This half closes a toy robot's right shin on the side toward the other leg, whose centre is 41 mm away; from the floor under the leg, with x toward that leg, y backward and z up, the split is at x = 0 and the knee's axis at y 0, z 27. The outer half brings a 4 mm knee pin that ends at x 5.5, a 1.6 mm dowel at y -5.5, z 11 and a boss for a 2 x 6 mm screw at y 1.8, z 16.5; on the pin turns a link 5 mm thick, with a friction ring squeezed to 1.17 mm beside it and a lug 3 mm wide reaching 6 mm down, to be stopped at 0 and 45 degrees of bend. The link carries the round thigh, 8.8 mm across at its lower end at z 31 and 12.6 mm at z 41.5, which leans back over the shin's rim as the knee bends. The knee cap lies in the shin's front with its back at y -7.3, from z 25.5, where it is 13.8 mm wide, up to z 36.3, where it is 8 mm; the sole's toe stands ahead of y -14.2. The sole's T-shaped rib (neck 2.2 x 12, head 6 wide) stands up from z 4.8 and the knee cap's (neck 5.4, head 8.2, 4.2 high) points back at z 27.9, and both must hold against 90 N; the foot may be pushed with 25 N at the floor, and 200,000 are needed a year.

Everything in the shin is laid into the outer half, so this one is a lid that must also share the loads. It is white ABS, injection moulded, with a 1.8 mm wall and a straight pull along x.

A 6.8 mm cheek ends at x 3.67 and squeezes the friction ring. Its 4.1 mm hole takes the last 1.8 mm of the pin, which is then held at both ends.

Two webs, 1.8 mm thick, stop the lug. 25 N at the floor gives 25 x 27 = 675 N mm, or 135 N at 5 mm radius. With both halves sharing, each web bears 68 N on 1.8 x 2.5 mm, 15 MPa.

The 1.5 mm floor and the front wall have slots that close round the two T ribs, so neither sole nor knee cap can be pulled straight out. The screw sits in a 6.6 mm tube on 1.6 mm of plastic, on the side that shows least. A slanted groove 0.25 mm deep is decoration.

The model, in CadQuery:

```python
"""Right inner shin."""

import math
import cadquery as cq

DRAFT, BOSS_DRAFT = 0.7, 1  # ribs and cores; round bosses
PLAY, RUN = 0.1, 0.2  # clearance of moulded fits: on each side, and across
CORD, SQUEEZE = 1.5, 0.22  # the O-rings that brake the joints; 15 to 29% at 0.1 of scatter
RING_GAP = CORD * (1 - SQUEEZE)
SHELL_CLEAR = 2.2
SHELL_RECESS = 4.2
SCREW_SEAT = 1.6  # plastic under a screw's head
KNEE_Z = 27
KNEE_BEND = 45
TUBE = 6.6
THIGH = [(4.4, 31), (5.4, 34), (6.1, 38), (6.3, 41.5), (6.1, 46), (5.5, 49.1), (4.2, 51.3), (2.2, 52.4), (0, 52.6)]  # radius, height
KNEE_WELL = 10
KNEE_LINK = 5
KNEE_PIN = 4
KNEE_CHEEK = 6.8
KNEE_LUG = 3
KNEE_LUG_REACH = 6
SHIN_WALL, SHIN_FLOOR, SHIN_DOWEL, SHIN_DOWEL_D = 1.8, 1.5, (-5.5, 11), 1.6
SHIN = [(4, 9.4, -9.3, 11.8, 2.3, 2.9, 2.5), (11, 10.4, -10.6, 13.2, 2.3, 2.9, 2.5), (17, 10.9, -11.3, 13.8, 2.3, 2.9, 2.5), (22, 10.5, -11.2, 13, 2.3, 2.9, 2), (27, 9.1, -10.4, 10.6, 2.4, 2.7, 1), (32.5, 6.9, -8.6, 6.8, 2.6, 2.6, -0.5)]
INSTEP = [(0, 8.8, -10.5, 10.5, 2.3, 2.3, 0), (5, 9.3, -11.4, 11.4, 2.3, 2.3, 0), (10, 9, -10.5, 10.5, 2.4, 2.4, 0), (14.5, 7.6, -7.6, 7.6, 2.4, 2.4, 0)]  # forward, from the sole's top
INSTEP_BLEND = 3
SHIN_TOP = [(16, 28.4), (-14, 32.2)]  # y, z
SHIN_SCREW = (1.8, 16.5)
SHIN_GROOVE, GROOVE_W, GROOVE_DEPTH = [(-5.2, 32.5), (-3.4, 25), (-0.5, 18.5), (3.8, 13.8)], 0.5, 0.25
CAP_LOW = 25.5
CAP_HIGH = 36.3
CAP_WIDE = 13.8
CAP_NARROW = 8
CAP_R = 2.8
CAP_BACK = -7.3
CAP_TAB_Z, CAP_TAB, CAP_NECK, CAP_HEAD, CAP_HEAD_T = 27.9, 4.2, 5.4, 8.2, 1.6
SOLE_H = 4.8
SOLE_RIB = 2.2
SOLE_RIB_L = 12


def oval(z, half, low, high, n_low, n_high, mid, count=40):
    """A closed outline at height z, even about x = 0. Fullness 2 is an ellipse, 3 is full, 6 is nearly square."""
    points = []
    for k in range(count):
        t = 2 * math.pi * (k + count // 8 + 0.5) / count
        c, s = math.cos(t), math.sin(t)
        n, reach = (n_high, high - mid) if s > 0 else (n_low, mid - low)
        r = (abs(c) ** n + abs(s) ** n) ** (-1 / n)
        points.append(cq.Vector(half * r * c, mid + reach * r * s, z))
    return cq.Wire.assembleEdges([cq.Edge.makeSpline(points, periodic=True, parameters=list(range(count + 1)))])


def even(rows, count):
    """Rows at even steps, on curves that pass through the given ones without overshoot."""
    steps = [math.hypot(b[0] - a[0], max(abs(v - u) for u, v in zip(a[1:4], b[1:4]))) for a, b in zip(rows, rows[1:])]
    rates = [[(v - u) / h for u, v in zip(a, b)] for a, b, h in zip(rows, rows[1:], steps)]
    slopes = [rates[0], *([2 * p * q / (p + q) if p * q > 0 else 0 for p, q in zip(a, b)] for a, b in zip(rates, rates[1:])), rates[-1]]
    run, out = [0], []
    for h in steps:
        run.append(run[-1] + h)
    for i in range(count):
        s = run[-1] * i / (count - 1)
        k = min(sum(start <= s for start in run), len(steps)) - 1
        t, h = (s - run[k]) / steps[k], steps[k]
        out.append(tuple((1 + 2 * t) * (1 - t) ** 2 * a + t * (1 - t) ** 2 * h * p + t * t * (3 - 2 * t) * b + t * t * (t - 1) * h * q for a, b, p, q in zip(rows[k], rows[k + 1], slopes[k], slopes[k + 1])))
    return out


def thinned(rows, wall):
    """The rows of the room behind a wall."""
    near = [(rows[max(k - 1, 0)], rows[min(k + 1, len(rows) - 1)]) for k in range(len(rows))]
    return [(r[0], *(r[i] + way * wall * math.hypot(1, (b[i] - a[i]) / (b[0] - a[0])) for i, way in ((1, -1), (2, 1), (3, -1))), *r[4:]) for r, (a, b) in zip(rows, near)]


def skin(rows, plane=cq.Plane.named("XY")):
    """A smooth solid through rows of (z, outline)."""
    return cq.Workplane(obj=cq.Solid.makeLoft([oval(*row).moved(plane.location) for row in rows]))


def post(d, z0, z1, draft=BOSS_DRAFT):
    """A round post, d across at z0, that grows by its draft toward z1."""
    way = cq.Plane((0, 0, z0), (0, 1, 0), (0, 0, z1 - z0)).location
    height = abs(z1 - z0)
    if not draft:
        return cq.Solid.makeCylinder(d / 2, height).moved(way)
    return cq.Solid.makeCone(d / 2, d / 2 + height * math.tan(math.radians(draft)), height).moved(way)


STANDING = cq.Plane((0, 0, 0), (0, 0, 1), (1, 1, 0))  # turned profiles about the z axis


def shin_side(wall):
    """The shin from the side: its flat bottom, slanted top and the face behind the toe. The room also steps round the knee cap's pocket."""
    floor = SOLE_H + SHIN_FLOOR * wall / SHIN_WALL
    (rear, rear_z), (front, front_z) = SHIN_TOP
    corners = [(front + wall, floor), (rear, floor), (rear, rear_z - wall), (front + wall, front_z - wall)]
    if wall:
        back = CAP_BACK + wall
        corners[3:] = [(back, front_z - wall + (rear_z - front_z) * (back - front) / (rear - front)), (back, CAP_LOW - wall), (front + wall, CAP_LOW - wall)]
    start = -1 if wall else 0
    near = cq.Wire.makePolygon([cq.Vector(start, y, z) for y, z in corners], close=True)
    far = near.offset2D(-14 * math.tan(math.radians(DRAFT)), "intersection")[0].moved(cq.Location((14, 0, 0)))
    return cq.Workplane(obj=cq.Solid.makeLoft([near, far], True))


def shin_skin(wall=0):
    """The half toward +x; a room reaches 1 past the parting."""
    body = skin(thinned(even(SHIN, 9), wall)).union(
        skin(thinned(even(INSTEP, 6), wall), cq.Plane((0, 0, SOLE_H), (1, 0, 0), (0, -1, 0)))
    )
    if not wall:
        calf, instep = body.faces("%BSPLINE").vals()
        seam = [edge for edge in calf.Edges() if any(edge.isSame(other) for other in instep.Edges())]
        body = body.newObject(seam).fillet(INSTEP_BLEND)
    return body.intersect(shin_side(wall))


def cap_tab(play=0):
    """The T that runs up the knee cap's back to just under the shin's rim, with round roots."""
    neck, head, under, end = CAP_NECK / 2 + play, CAP_HEAD / 2 + play, -SHIN_WALL - PLAY + play, -SHIN_WALL - PLAY - CAP_HEAD_T - play
    side = [(neck, 1), (neck, under), (head, under), (head, end)]
    reach = CAP_TAB / 2 + play
    tab = (
        cq.Workplane("XZ")
        .workplane(offset=CAP_LOW - CAP_TAB_Z - reach)
        .polyline(side + [(-x, z) for x, z in side[::-1]])
        .close()
        .extrude(2 * reach)
        .edges("|Y")
        .edges(cq.selectors.BoxSelector((-neck - 0.1, -10, under - 0.1), (neck + 0.1, 10, under + 0.1)))
        .fillet(0.4)
    )
    return tab.val().moved(KNEE_CAP)


def shin_openings():
    """For the thigh, upright and swung back, the knee cap with its neck, and the sole's rib."""
    r = KNEE_WELL / 2
    well = (
        cq.Workplane("XY", origin=(0, 0.4, KNEE_Z + 0.2))
        .rect(2 * r + 0.6, 2 * r + 0.4)
        .extrude(7)
        .edges("|Z")
        .fillet(r - 0.6)
    )
    low = THIGH[0][1] - KNEE_Z
    swung = (
        cq.Workplane(STANDING)
        .polyline([(low - 0.8, 0), (low - 0.8, r - 0.6), (low + 2, r + 0.4), (low + 6, r + 1.3), (low + 11, r + 1.7), (low + 11, 0)])
        .close()
        .revolve(360, (0, 0, 0), (1, 0, 0))
        .rotate((0, 0, 0), (1, 0, 0), -KNEE_BEND)
        .translate((0, 0, KNEE_Z))
    )
    slot = cq.Workplane("XY", origin=(-SOLE_RIB / 2 - PLAY, -SOLE_RIB_L / 2 - PLAY, SOLE_H - 1)).box(
        SOLE_RIB + RUN, SOLE_RIB_L + RUN, 4, centered=False
    )
    pocket = (
        cq.Workplane("XZ", origin=(0, CAP_BACK, CAP_LOW))
        .polyline([(-CAP_WIDE / 2, 0), (CAP_WIDE / 2, 0), (CAP_NARROW / 2, CAP_HIGH - CAP_LOW), (-CAP_NARROW / 2, CAP_HIGH - CAP_LOW)])
        .close()
        .offset2D(PLAY, "intersection")
        .extrude(6)
        .edges("|Y")
        .fillet(CAP_R + PLAY)
        .rotate((CAP_WIDE / 2, CAP_BACK, 0), (CAP_WIDE / 2, CAP_BACK, 1), -DRAFT)
    )
    return [well, swung, cap_tab(PLAY), slot, pocket]


def across(y, z):
    """A place on the shin's parting: posts stand along x."""
    return cq.Plane((0, y, z), (0, 1, 0), (1, 0, 0)).location


KNEE_CAP = cq.Location((0, CAP_BACK, CAP_LOW), (1, 0, 0), 90)


def shin_half():
    a = [(y - GROOVE_W / 2, z) for y, z in SHIN_GROOVE]
    b = [(y + GROOVE_W * 0.7, z) for y, z in SHIN_GROOVE]
    groove = (
        cq.Workplane("YZ")
        .workplane(offset=3)
        .spline(a)
        .lineTo(*b[-1])
        .spline(b[-2::-1], includeCurrent=True)
        .close()
        .extrude(10)
        .cut(skin(thinned(even(SHIN, 9), GROOVE_DEPTH)))
    )

    # the cheek that a friction ring bears on, and a web from the wall to each stop of the bend
    knee = cq.Workplane(obj=post(KNEE_CHEEK, KNEE_LINK / 2 + RING_GAP, 10).moved(across(0, KNEE_Z)))
    growth = 2 * 11 * math.tan(math.radians(DRAFT))
    for turn, side, length in ((0, 1, 13), (-KNEE_BEND, -1, 2.6)):
        web = (
            cq.Workplane("YZ", origin=(0, 0, KNEE_Z))
            .transformed(rotate=(0, 0, turn))
            .center(side * (KNEE_LUG / 2 + 0.05 + length / 2), SHIN_WALL / 2 - KNEE_LUG_REACH + 0.1)
            .rect(length, SHIN_WALL)
            .workplane(offset=11)
            .rect(length + growth, SHIN_WALL + growth)
            .loft(ruled=True)
        )
        knee = knee.union(web)
    knee = (
        knee.union(cq.Workplane(obj=post(3.8, 0, 11).moved(across(*SHIN_DOWEL))))
        .intersect(shin_skin(SHIN_WALL / 4))
        .cut(cap_tab(PLAY))
    )

    half = shin_skin().cut(shin_skin(SHIN_WALL)).cut(groove)
    for opening in shin_openings():
        half = half.cut(opening)
    return half.union(knee)


def make_right_inner_shin():
    knee, screw, dowel = across(0, KNEE_Z), across(*SHIN_SCREW), across(*SHIN_DOWEL)
    return (
        shin_half()
        .cut(post(KNEE_PIN + PLAY, KNEE_LINK / 2 + RING_GAP, 6.8, -DRAFT).moved(knee))
        .union(cq.Workplane(obj=post(TUBE, 0, 9.6).moved(screw)))
        .cut(post(SHELL_RECESS, SCREW_SEAT, 12).moved(screw))
        .cut(post(SHELL_CLEAR, -1, 3, 0).moved(screw))
        .cut(post(SHIN_DOWEL_D + RUN, -1, 6, 0).moved(dowel))
    )


result = make_right_inner_shin()
```
